Closing the bottom of a vane motor and holding its main bearing is the job here. The datum is the underside of the motor's cylinder, z = 0, on the shaft's axis. The bearing is 12 x 28 x 8 mm and sits from z = -10 to -2; a dust disc, 34 mm across, turns with the 12 mm shaft and has its top at z = -10.5. The housing centres the piece in a 50 mm bore down to z = -3.9, and a ring with a 46 mm bore clamps it from below with 2.4 kN. A 3 mm pin at x = 20.8 comes down to z = -2.5. Sanding pushes the bearing up with 67 N and sideways with 225 N. The rotor's end and five vanes, 2 mm thick, rub on the top face; the vane slots reach in to an 8 mm radius and need air from the inlet side, at -42 degrees, to start. There it stands between the rotor's rim, at a 17.4 mm radius, and the cylinder's bore, at 18.1 mm. Make 600 a year.

The plate is a flange with a hub below it, turned from 42CrMo4. The top face is a running face for rotor and vanes, so it is hardened and ground, together with the clamped face opposite.

The flange is 6 mm thick and 49.98 mm across, which uses all the bore that can centre it. The 36 mm hub leaves 4 mm of wall round the bearing and passes inside the clamping ring. It ends 0.3 mm above the dust disc. A 0.8 mm fillet at its root guards against quench cracks.

The bearing presses into a 27.99 mm seat, against a 2 mm lip that takes the 67 N. A relief 0.2 mm deep keeps the inner ring off the lip.

For starting, a groove 1.5 mm wide and 0.4 mm deep runs under the vane slots at a 9.2 mm radius. Its feed from the inlet side crosses the vanes aslant and is narrower than a vane. A blind 3.1 mm hole takes the pin.

The part in FreeCAD (millimetres):

```python
"""Lower end plate, hub down.

z = 0 is the hub's underside, so the brief's datum, the top face, lies at z = 10.2.
The heights named Z_ count from the work face under the sander's pad.
"""

import math
import FreeCAD as App
import Part
from FreeCAD import Vector

BREAK = 0.4  # cut on the mouth of the bearing's seat
FINE_BREAK = 0.2  # on the flange's top edge, which has no centring length to spare
MOTOR_D = 50
MOTOR_FIT = 0.02
PIN_R = 20.8
PIN_CLEAR = 3.1
PIN_BELOW = 3
INLET_ANGLE = -42
END_BORE = 12.2
LOWER_RELIEF_D = 25
BEARING_RELIEF = 0.2
LOWER_LIP, LOWER_FLANGE, LOWER_HUB_D = 2, 6, 36
HUB_FILLET = 0.8  # against quench cracks at the root of the hub
START_R, START_W, START_DEPTH, START_FROM, START_TO = 9.2, 1.5, 0.4, -5, -95  # air under the vanes, alike in both end plates
START_FEED_FROM, START_FEED_R = -70, 18  # its feed is narrower than a vane and crosses it aslant
LOWER_BEARING = (12, 28, 8, 17.1)  # 6001: bore, outside, width, over the inner ring
PLATE_FIT = 0.01
SHIM_T = 0.5
COVER_T = 0.5
COVER_GAP = 0.3
Z_SHAFT = 34.5  # top of the shaft's head
Z_LOWER_BEARING = Z_SHAFT + COVER_T + SHIM_T
Z_LOWER_PLATE = Z_SHAFT + COVER_T + COVER_GAP
Z_MOTOR = Z_LOWER_BEARING + LOWER_BEARING[2] + LOWER_LIP


def polar(r, angle):
    return Vector(r * math.cos(math.radians(angle)), r * math.sin(math.radians(angle)), 0)


START_FEED = [polar(START_R, START_FEED_FROM), polar(START_FEED_R, INLET_ANGLE)]
LOWER_H = Z_MOTOR - Z_LOWER_PLATE
MOTOR_R = (MOTOR_D - MOTOR_FIT) / 2
LOWER_SEAT_R = (LOWER_BEARING[1] - PLATE_FIT) / 2


def rims(part, radius, z):
    """The circular edges of that radius at that height."""
    return [e for e in part.Edges if isinstance(e.Curve, Part.Circle) and abs(e.Curve.Radius - radius) < 1e-4 and abs(e.Curve.Center.z - z) < 1e-4]


def start_groove():
    """Leads inlet air under the vanes. It is cut in both end plates, so that the air pushes the rotor against neither."""
    half = START_W / 2
    inner, outer = START_R - half, START_R + half
    middle = (START_FROM + START_TO) / 2
    arc_slot = Part.Wire([
        Part.Arc(polar(outer, START_TO), polar(outer, middle), polar(outer, START_FROM)).toShape(),
        Part.Arc(polar(outer, START_FROM), polar(START_R, START_FROM) + polar(half, START_FROM + 90), polar(inner, START_FROM)).toShape(),
        Part.Arc(polar(inner, START_FROM), polar(inner, middle), polar(inner, START_TO)).toShape(),
        Part.Arc(polar(inner, START_TO), polar(START_R, START_TO) + polar(half, START_TO - 90), polar(outer, START_TO)).toShape(),
    ])

    # the feed starts square, inside the arc's width, and ends round
    start, end = START_FEED
    angle = math.degrees(math.atan2(end.y - start.y, end.x - start.x))
    along, side = polar(half, angle), polar(half, angle + 90)
    feed = Part.Wire([
        Part.LineSegment(start + side, start - side).toShape(),
        Part.LineSegment(start - side, end - side).toShape(),
        Part.Arc(end - side, end + along, end + side).toShape(),
        Part.LineSegment(end + side, start + side).toShape(),
    ])

    down = Vector(0, 0, -START_DEPTH)
    return Part.Face(arc_slot).extrude(down).fuse(Part.Face(feed).extrude(down)).removeSplitter()


seat, depth = LOWER_SEAT_R, LOWER_H - LOWER_LIP
plate = Part.makeCylinder(LOWER_HUB_D / 2, LOWER_H)
flange = Part.makeCylinder(MOTOR_R, LOWER_FLANGE, Vector(0, 0, LOWER_H - LOWER_FLANGE))
plate = plate.fuse(flange).removeSplitter()
plate = plate.cut(Part.makeCylinder(seat, depth))
plate = plate.cut(Part.makeCylinder(LOWER_RELIEF_D / 2, depth + BEARING_RELIEF))  # only the outer ring bears
plate = plate.cut(Part.makeCylinder(END_BORE / 2, LOWER_H))
plate = plate.makeChamfer(BREAK, rims(plate, seat, 0))
plate = plate.makeChamfer(FINE_BREAK, rims(plate, MOTOR_R, LOWER_H))
plate = plate.makeFillet(HUB_FILLET, rims(plate, LOWER_HUB_D / 2, LOWER_H - LOWER_FLANGE))
plate = plate.cut(Part.makeCylinder(PIN_CLEAR / 2, PIN_BELOW, Vector(PIN_R, 0, LOWER_H - PIN_BELOW)))
plate = plate.cut(start_groove().translated(Vector(0, 0, LOWER_H)))

result = plate.removeSplitter()
Part.show(result)
```
